Design the bobbin for the holding coil of a no-volt release. The coil is fed with 400 V, 50 Hz and holds a motor switch closed.

Datum: centre of the magnet leg, at the back face of the switch base.

- Leg: 8.5 mm high and 8.4 mm wide, straight through the bobbin.
- Length: 17.3 mm from the base to the magnet's yoke.
- Above: the magnet's other leg begins 11.35 mm from the centre.
- Below: the base ends 6.2 mm from the centre; the space beyond, also forward of its back face, is free.
- Winding: 19,000 turns, 0.052 mm over the enamel, filling at most 70% of its room, then 0.3 mm of tape.
- Ends: two brass pins, 1 mm square and 9 mm long, held without glue. Leads 14 mm long join them to solder eyes 17.7 mm left and right.
- The fine wire must not be crossed by its own start on the way out.
- It holds live metal, so it must insulate and be self-extinguishing.
- 50,000 a year.

The turns need 19,000 x 0.785 x 0.052² = 40 mm². Between the flanges I get 14.2 mm of length and 4.6 mm of depth, or 65 mm², which is a fill of 62%.

To leave that much room, the barrel's wall is only about 0.9 to 1 mm thick. Glass-filled PA6 V0 is stiff enough for this, and flows into it when injection moulded. The bore tapers for the mould's core and still clears the leg by about 0.17 mm a side at its narrow end.

The flanges are 21.6 x 21.7 mm. They stand 0.5 mm above the tape and stay 0.5 mm short of the magnet's other leg. The one at the base is 1.6 mm thick, because a groove 0.6 mm deep runs across its inner face. The wire's start lies in it, clear of the layers.

The pins sit in a bar that hangs into the free space below the base, so they cost no winding length. Their holes are 1.3 mm round; a 1 mm square pin measures 1.41 mm over its corners, which bite and hold it.

The part in FreeCAD (millimetres):

```python
"""Bobbin. The origin is the brief's datum; y points down, and z back toward the yoke."""

import math

import FreeCAD as App
import Part
from FreeCAD import Vector

DRAFT = 0.6
LEG = 8.5
STACK = 8.4
COIL_L = 17
BOBBIN_WALL, LEAD_FLANGE, COIL_BUILD, WRAP_T = 1.2, 1.6, 4.6, 0.3
BARREL_W, BARREL_H = STACK + 2 * BOBBIN_WALL, LEG + 2 * BOBBIN_WALL
COIL_PIN_HOLE = 1.3
COIL_PIN_X = 4.5
COIL_PIN_AT = (9, -1.6)
PIN_BAR = 3.2


def block(w, h, r, z0, z1, y=0):
    """A straight block from z0 up to z1, its upright edges rounded by r."""
    box = Part.makeBox(w, h, z1 - z0, Vector(-w / 2, y - h / 2, z0))
    if r:
        upright = [e for e in box.Edges if e.BoundBox.ZLength > (z1 - z0) / 2]
        box = box.makeFillet(r, upright)
    return box


def drafted_block(w, h, z0, z1, y=0, taper=DRAFT):
    """A rectangle at z0, narrowing by the draft toward z1."""
    inset = abs(z1 - z0) * math.tan(math.radians(taper))
    outlines = []
    for z, d in ((z0, 0), (z1, inset)):
        a, b = w / 2 - d, h / 2 - d
        outlines.append(Part.makePolygon([
            Vector(-a, y - b, z),
            Vector(a, y - b, z),
            Vector(a, y + b, z),
            Vector(-a, y + b, z),
            Vector(-a, y - b, z),
        ]))
    return Part.makeLoft(outlines, True, True)


rim = COIL_BUILD + WRAP_T + 0.5
bobbin = block(BARREL_W, BARREL_H, 1, LEAD_FLANGE, COIL_L - BOBBIN_WALL)
for z0, z1 in ((0, LEAD_FLANGE), (COIL_L - BOBBIN_WALL, COIL_L)):
    bobbin = bobbin.fuse(block(BARREL_W + 2 * rim, BARREL_H + 2 * rim, 2, z0, z1))
bobbin = bobbin.cut(drafted_block(STACK + 0.7, LEG + 0.7, COIL_L, 0))
# the winding's start lies in this groove, clear of the layers, on its way to its pin
bobbin = bobbin.cut(block(3 * BARREL_W, 1, 0, LEAD_FLANGE - 0.6, LEAD_FLANGE, BARREL_H / 2 + 0.5))
bobbin = bobbin.fuse(drafted_block(2 * COIL_PIN_X + 7, PIN_BAR, 0, -PIN_BAR, COIL_PIN_AT[0]))
for i in (-1, 1):
    bobbin = bobbin.cut(Part.makeCylinder(
        COIL_PIN_HOLE / 2, BARREL_W - COIL_PIN_X, Vector(i * COIL_PIN_X, *COIL_PIN_AT), Vector(i, 0, 0)))

result = bobbin.removeSplitter()
Part.show(result)
```
